- Carries a customer's fixture, 10 kg with its work, round a conveyor loop. Datum: the centre of the underside.
- Fixture: M6 from above at the corners and mid-sides of a 570 x 150 rectangle. Top flat and clear.
- It stands on two pivots at x = ±150. Each has a bearing ring of 36 outside diameter, standing 2.2 above a steel hub with eight M4 threads on a 46 circle. The ring must be centred and clamped against the hub.
- Inside each ring is a pin head, 26 across and 3 high above the ring. It turns with the carriage, and its M6 screw must stay reachable from above.
- Pallets follow each other every 730 mm.
- Sag under 0.1 mm with the load midway between the pivots. 200 a year.

The fixture's holes need metal round them, so the plate is 620 x 200, with 25 mm beyond every edge hole. That leaves 110 mm to the next pallet. In 12 mm 6061 it weighs about 4 kg, and 98 N in the middle of the 300 mm span bends it FL³/48EI = 0.03 mm. It is milled and anodised.

Under each pivot is a 36 mm seat, 2 mm deep. The ring stands 2.2 above its hub, so 0.2 mm of gap remains and the eight M4 screws clamp the ring instead of closing plate on hub. A 31 mm relief, 6 deep, clears the pin's head by 1 mm above and 2.5 mm round it. A 20 mm hole lets a key reach the pin's screw.

The M4 heads are sunk below the top. Corners are cut 4 mm, and rims and hole mouths are broken, because people load this by hand.

The part in FreeCAD (millimetres):

```python
"""Pallet."""

import math
import FreeCAD as App
import Part
from FreeCAD import Vector

PALLET_L, PALLET_W, PALLET_T, PALLET_CORNER, PALLET_Z = 620, 200, 12, 4, 51
PIVOT_SPAN, PIVOT_HOLE, RING_PCD, RING_SCREWS = 300, 20, 46, 8
FIXTURE_HOLES = [(x, y) for x in (-285, 0, 285) for y in (-75, 0, 75) if x or y]
PIVOT_D = 36
PIVOT_W = 8
PIVOT_Z = 45
PIVOT_TOP = PIVOT_Z + PIVOT_W
HUB_LIP = 31
PALLET_RELIEF = 6
SCREW_HOLES = {4: (4.5, 8, 4.5), 5: (5.5, 10, 5.5), 6: (6.6, 11, 6.5), 8: (9, 15, 8.5), 10: (11, 18, 10.5)}
LEAD_IN = 0.5
EDGE_BREAK = 0.3
DOWN, UP = Vector(0, 0, -1), Vector(0, 0, 1)


def polar(radius, angles):
    return [(radius * math.cos(math.radians(a)), radius * math.sin(math.radians(a))) for a in angles]


def bolt_circle(diameter, count):
    return polar(diameter / 2, [(k + 0.5) * 360 / count for k in range(count)])


def pair(span):
    return (-span / 2, span / 2)


def at_height(points, z):
    return [Vector(x, y, z) for x, y in points]


def drilled(shape, mouths, diameter, depth, into=DOWN):
    return shape.cut([Part.makeCylinder(diameter / 2, depth, p, into) for p in mouths])


def countersunk(shape, mouths, diameter, edge=EDGE_BREAK, into=DOWN):
    return shape.cut([Part.makeCone(diameter / 2 + edge, diameter / 2, edge, p, into) for p in mouths])


def seat(shape, mouths, diameter, depth, into=DOWN):
    """A fitting bore with its lead-in."""
    shape = drilled(shape, mouths, diameter, depth, into)
    return countersunk(shape, mouths, diameter, LEAD_IN, into)


def counterbored(shape, mouths, size, depth):
    clear, bore, sunk = SCREW_HOLES[size]
    shape = drilled(shape, mouths, clear, depth)
    return drilled(shape, mouths, bore, sunk)


RING_HOLES = bolt_circle(RING_PCD, RING_SCREWS)
PIVOTS = [(x, 0) for x in pair(PIVOT_SPAN)]
PALLET_SCREWS = [(px + x, y) for px, _ in PIVOTS for x, y in RING_HOLES]

pallet = Part.makeBox(PALLET_L, PALLET_W, PALLET_T, Vector(-PALLET_L / 2, -PALLET_W / 2, 0))
pallet = pallet.makeChamfer(PALLET_CORNER, [e for e in pallet.Edges if e.BoundBox.ZLength > PALLET_T / 2])
pallet = pallet.makeChamfer(LEAD_IN, [e for e in pallet.Edges if e.CenterOfMass.z > PALLET_T - 0.01])
pallet = pallet.makeChamfer(EDGE_BREAK, [e for e in pallet.Edges if e.CenterOfMass.z < 0.01])

under = at_height(PIVOTS, 0)
pallet = seat(pallet, under, PIVOT_D, PIVOT_TOP - PALLET_Z, UP)  # centres and clamps the bearing's outer ring
pallet = drilled(pallet, under, HUB_LIP, PALLET_RELIEF, UP)
pallet = drilled(pallet, under, PIVOT_HOLE, PALLET_T, UP)
pallet = counterbored(pallet, at_height(PALLET_SCREWS, PALLET_T), 4, PALLET_T)
pallet = drilled(pallet, at_height(FIXTURE_HOLES, PALLET_T), 6, PALLET_T)  # M6 for the user's fixture
for holes, diameter in ((PIVOTS, PIVOT_HOLE), (PALLET_SCREWS, SCREW_HOLES[4][1]), (FIXTURE_HOLES, 6)):
    pallet = countersunk(pallet, at_height(holes, PALLET_T), diameter)
for holes, diameter in ((PALLET_SCREWS, SCREW_HOLES[4][0]), (FIXTURE_HOLES, 6)):
    pallet = countersunk(pallet, at_height(holes, 0), diameter, into=UP)

result = pallet.removeSplitter()
Part.show(result)
```
